The rear end of a robot's counterbalance cylinder swings on this part, which stands out from one side of the column. The column's boss has a blind bore of 45 mm, 60 mm deep, with a 1 mm chamfer at its mouth. The cylinder's eye holds a spherical plain bearing with a 45 mm bore and an inner ring 32 mm wide, whose middle must lie 30 mm outside the boss's face; beside the bearing the eye is open to 62 mm. A 6 mm end plate, 54 mm across, with three M8 screws on a 26 mm circle keeps the bearing on, and the cylinder must come off for service. The pull is 39 kN in fast moves and 62 kN when the cylinder's relief opens, while the eye rocks through less than 30°. We need 1,500 a year.

Only one side of the eye is supported, so this is a cantilever, and bending at the boss's face sizes it. With 62 kN at 30 mm the stress is 62,000 x 30 / (π x 45³ / 32) = 208 MPa. Hardened 42CrMo4 carries that with room to spare. But the corner between root and collar lies at the boss's face, where the bending is highest, and if it were sharp the pin could crack there in hardening. So the corners on both sides of the collar have a radius of 0.5 mm; the chamfers of the bore and of the bearing's ring clear it.

The root is 45.08 mm over 58 mm of length, pressed into the boss for good. A collar 14 mm thick stops it at the face and sets the bearing's ring at 14 to 46 mm, with its middle at 30. At 54 mm across, the collar turns freely inside the eye's 62 mm opening.

The journal is 44.98 mm, so the bearing slides off for service. It is 31.8 mm long, 0.2 less than the ring, so the end plate clamps the ring and not the pin.

The three M8 threads are 17 mm deep and stay in the outer end, well away from the highly stressed root. The pin is turned, tapped, hardened, and then ground.

The model, in build123d:

```python
"""Pivot pin. z runs outward from the root's inner end; the boss's face is at z = 58."""

import math
from collections import namedtuple
from build123d import *

Holes = namedtuple("Holes", "plane points d depth pitch blind reamed head", defaults=(0, False, False, None))
Round = namedtuple("Round", "outside inside threads leads", defaults=((), (), ()))


def spaced(count, first=0.0):
    return tuple(first + 360 * k / count for k in range(count))


def polar(radius, angle):
    return radius * math.cos(math.radians(angle)), radius * math.sin(math.radians(angle))


def rectangle(length, width, corner=0, u=0, v=0):
    return [(u + a * length / 2, v + b * width / 2, corner) for a, b in ((-1, -1), (1, -1), (1, 1), (-1, 1))]


def facing(origin, normal, x_dir=None):
    """The plane at origin that looks along normal; its x is the piece's x, or its y on end faces."""
    return Plane(origin, x_dir or ((0, 1, 0) if abs(normal[0]) > 0.7 and not normal[1] else (1, 0, 0)), normal)


UP = (0, 0, 1)
FRONT = (1, 0, 0)
PITCH = {4: 0.7, 5: 0.8, 6: 1, 8: 1.25, 10: 1.5, 12: 1.75, 16: 2}  # ISO 261 coarse
KEYS = {4: (4, 2.5, 1.8), 6: (6, 3.5, 2.8), 8: (7, 4, 3.3), 10: (8, 5, 3.3), 14: (9, 5.5, 3.8)}  # DIN 6885, by width: height, depth in the shaft, depth in the hub
DRILL_POINT = 140
EDGE = 0.5
SEAL_LEAD, WIDEST_GROOVE = 20, 6.3  # the angle of a cone for a seal; a wider recess has chamfered edges
PLAY = 0.04
GRIP = 0.02


def tapped(plane, points, size, depth, blind=True):
    return Holes(plane, points, size, depth, PITCH[size], blind)


PIVOT_PIN = 45
PIVOT_PLATE_HOLES = [polar(13, angle) for angle in spaced(3)]
PIVOT_SHAFT = Round([(PIVOT_PIN + 4 * GRIP, 58), (54, 72), (PIVOT_PIN - PLAY / 2, 103.8)])
COLLAR_ROUND = 0.5  # in the corners on both sides of the collar; the chamfers of the boss's bore and of the bearing's ring clear it
PIVOT_SHAFT_HOLES = tapped(facing((0, 0, PIVOT_SHAFT.outside[-1][1]), UP), PIVOT_PLATE_HOLES, 8, 17)


def corners(points, closed=True):
    """For each corner (u, v) or (u, v, radius): the point, or the start, middle and end of its arc."""
    found = []
    for k, (u, v, *radius) in enumerate(points):
        here = Vector(u, v)
        if not radius or not radius[0] or not closed and k in (0, len(points) - 1):
            found.append((here,))
            continue
        back, on = ((Vector(*points[j % len(points)][:2]) - here).normalized() for j in (k - 1, k + 1))
        half = math.radians(back.get_angle(on)) / 2
        leg, rise = radius[0] / math.tan(half), radius[0] / math.sin(half) - radius[0]
        found.append((here + back * leg, here + (back + on).normalized() * rise, here + on * leg))
    return found


def outline(points, plane=Plane.XY):
    """The closed wire through these corners."""
    edges, found = [], corners(points)
    for corner, following in zip(found, found[1:] + found[:1]):
        if len(corner) == 3:
            edges.append(Edge.make_three_point_arc(*corner))
        if (following[0] - corner[-1]).length > 1e-6:
            edges.append(Edge.make_line(corner[-1], following[0]))
    return Wire(edges).transform_shape(plane.reverse_transform)


def sketch(points, plane=Plane.XY):
    return Face(outline(points, plane))


def prism(points, plane, height):
    return Solid.extrude(sketch(points, plane), plane.z_dir * height)


def spun(points, plane=Plane.XY):
    """A half section (radius, z), revolved about the plane's z."""
    return Solid.revolve(sketch(points, Plane.XZ), 360, Axis.Z).transform_shape(plane.reverse_transform)


def pilot_depth(holes):
    """How deep a blind hole is drilled at full size: three pitches past its thread, or 1.5 past its reamed length."""
    return holes.depth + 3 * holes.pitch + 1.5 * holes.reamed


def pilot_size(holes):
    return round(20 * (holes.d - holes.pitch)) / 20 if holes.pitch else holes.d - (0.25 if holes.d > 13 else 0.2) * holes.reamed


def drill(*groups, above=6):
    """Cuts groups of holes in the piece that is being built."""
    cutters = []
    for holes in groups:
        r, small = holes.d / 2, pilot_size(holes) / 2
        mouth = [(holes.head[0] / 2, above), (holes.head[0] / 2, -holes.head[1]), (r, -holes.head[1])] if holes.head else [(r, above)]
        end = [(r, -holes.depth - 0.5 - 3 * (holes.depth > 30)), (0, -holes.depth - 0.5 - 3 * (holes.depth > 30))]
        if holes.blind:
            deep = pilot_depth(holes)
            end = [(r, -holes.depth), *([(small, -holes.depth), (small, -deep)] if small < r else []), (0, -deep - small / math.tan(math.radians(DRILL_POINT / 2)))]
        cutter = spun([(0, above), *mouth, *end])
        cutters += [holes.plane.location * Pos(u, v) * cutter for u, v in holes.points]
    add(cutters, mode=Mode.SUBTRACT)


def mill(*pads):
    """Mills flats and pockets in the piece that is being built."""
    add([prism(pad.outline, pad.plane, pad.rough + 1) for pad in pads], mode=Mode.SUBTRACT)


def contour(piece, outward=1):
    """One side of a turned piece as (radius, z); its outside corners are chamfered, except those of grooves."""
    steps = piece.outside if outward > 0 else piece.inside or [(0, piece.outside[-1][1])]
    size = [-1e6] + [outward * d if d else 1e6 * -outward for d, _ in steps] + [-1e6]
    ends, points, leads = [0] + [z for _, z in steps], [], {(d, z): rise for d, z, rise in piece.leads}
    groove = lambda k: 0 < k <= len(steps) and size[k - 1] > size[k] < size[k + 1] and ends[k] - ends[k - 1] < WIDEST_GROOVE + 0.01
    for k, (d, end) in enumerate(steps, 1):
        edge = max([EDGE] + [0.6 * pitch for male, major, pitch, *_ in piece.threads if major == d and male == (outward > 0)])
        for z, way, other in ((ends[k - 1], 1, k - 1), (end, -1, k + 1)):
            rise, run = (leads[d, z], round(leads[d, z] / math.tan(math.radians(SEAL_LEAD)), 1)) if (d, z) in leads else (edge, edge)
            broken = (d, z) in leads or d and size[k] - size[other] >= 2 * edge + 0.4 and not groove(other)
            points += [(d / 2 - outward * rise, z), (d / 2, z + way * run)][::way] if broken else [(d / 2, z)]
    return points


def half_section(piece):
    return sketch(contour(piece) + contour(piece, -1)[::-1], Plane.XZ)


def key_solid(key, extra=0):
    """A parallel key in its place, or with extra the room for it; a short one has square ends."""
    (height, depth, _), length = KEYS[key.width], key.end - key.start
    return prism(rectangle(key.width, length, (key.width / 2 - 0.01) * (length > 2 * key.width)), facing((key.shaft / 2 - depth, 0, (key.start + key.end) / 2), FRONT), height + extra)


piece = PIVOT_SHAFT
holes = [PIVOT_SHAFT_HOLES]
keys = ()
flats = ()

with BuildPart() as part:
    revolve(half_section(piece))
    fillet(part.edges().filter_by(GeomType.CIRCLE).filter_by(lambda e: e.radius < 25 and 50 < e.center().Z < 80), COLLAR_ROUND)
    if keys:
        add([key_solid(key, 2) for key in keys], mode=Mode.SUBTRACT)
    if flats:
        mill(*flats)
    if holes:
        drill(*holes)

result = part.part
```
